- One of two opposed sliding pieces that raise a lifter and so lock the ball of a tripod head. A screw draws this one inward.
- Datum: x outward from the housing's axis, z up from the flat anodised floor it slides on, y across; all in the locked position.
- Screw: M6 × 1 along x at z = 5 mm, pulling with 830 N.
- Lifter: two keels 3.4 mm thick at y = ±6 mm, each with a 45 degree face that starts at x = 1, z = 6 mm and rises outward. It needs 630 N upward.
- The opposite piece comes to x = -1 mm.
- A clip on the screw has its face at x = 10.2 mm. On opening, this piece moves out 0.6 mm and must then meet the clip, which moves in 0.6 mm.
- Bore around it: 27 mm diameter. Greased.
- 5,000 a year.

The clip and the opposite piece leave x = 1 to 9 mm, so the wedge is 8 mm long. It is 10 mm high, with a 45 degree ramp from z = 6 mm to the top, matching the keels.

At 15 mm wide it reaches under both keels, on either side of the screw, and its corners still clear the bore when open. The ramp's normal force, about 990 N, falls on some 36 mm²: 27 MPa.

Brass C360 suits that pressure, slides well on greased anodised aluminium and taps cleanly. Stock 8 × 10 mm bar gives the section; the shop saws off 15 mm, mills the ramp, drills and taps.

The M6 thread runs right through. Its upper side breaks into the ramp, so it is complete over the outer 6 mm only, which is ample for 830 N.

The model, in CadQuery:

```python
"""Tapped wedge."""

import cadquery as cq

LOCK_SCREW = 6
LOCK_Z = 24.5
HOUSING_Z = 7.8
RING_H = 3
PLUG_Z = HOUSING_Z + RING_H
PLUG_H = 8.7
WEDGE_Z = PLUG_Z + PLUG_H
WEDGE_IN = 1
WEDGE_OUT = 9
WEDGE_W = 15
WEDGE_H = 10
WEDGE_TOE = 6

hole = (
    cq.Workplane("YZ", origin=(0, 0, LOCK_Z - WEDGE_Z))
    .circle(LOCK_SCREW / 2)
    .extrude(WEDGE_OUT + 1)
)

wedge = (
    cq.Workplane("XZ")
    .polyline([
        (WEDGE_IN, 0),
        (WEDGE_OUT, 0),
        (WEDGE_OUT, WEDGE_H),
        (WEDGE_IN + WEDGE_H - WEDGE_TOE, WEDGE_H),
        (WEDGE_IN, WEDGE_TOE),
    ])
    .close()
    .extrude(WEDGE_W / 2, both=True)
    .cut(hole)
)

result = wedge
```
